A small radio stands upright in an open channel on the nose of a school rover's controller, and this piece keeps it from falling out forward. The channel's two acrylic rails are 3 mm thick, 17 mm apart inside, with flush front edges 45 mm tall. Heights count from their feet. The radio occupies 3 to 40 mm and slides out upward; its front face lies 3.6 mm behind the rails' front edges. A foam pad, 10 mm wide, 5 mm high and 5 mm thick when free, is stuck to this piece's back at heights 21.5 to 26.5 and presses on the radio. The radio's button starts at 31.2 mm, with a lamp beside it, and both must stay uncovered. When the rover hits a wall, this piece takes 50 N. Make 500 a year.

Button and pad leave a band for the strap: it must cover 21.5 to 26.5 mm and stop below 31.2 mm. I make it 10 mm high, from 21 to 31 mm. That is only 0.2 mm below the button, so its height must be held while it is cemented. It is 23 mm long, so it covers both rails fully and has a 3 x 10 mm cement face on each.

The 50 N crash load decides the thickness. Between rail centres 20 mm apart it gives 50 x 20 / 4 = 250 N mm; on a 10 x 3 mm section that is 17 MPa, against about 70 MPa at which acrylic breaks. So 3 mm acrylic sheet is enough, and it cements to the rails.

It is a plain laser-cut rectangle with no front or back. The pad behind it is squeezed from 5 to 3.6 mm, or 28 %, which holds the radio by friction and still lets it slide up.

CAD program (FreeCAD, mm):

```python
"""Cradle strap, lying flat: y = 0 is its lower edge, 21 above the rails' feet, and z = 0 its back."""

import FreeCAD as App
import Part
from FreeCAD import Vector

SHEET = 3
CHANNEL_W = 17
STRAP_H = 10

strap_w = CHANNEL_W + 2 * SHEET
strap = Part.makeBox(strap_w, STRAP_H, SHEET, Vector(-strap_w / 2, 0, 0))

result = strap
Part.show(result)
```
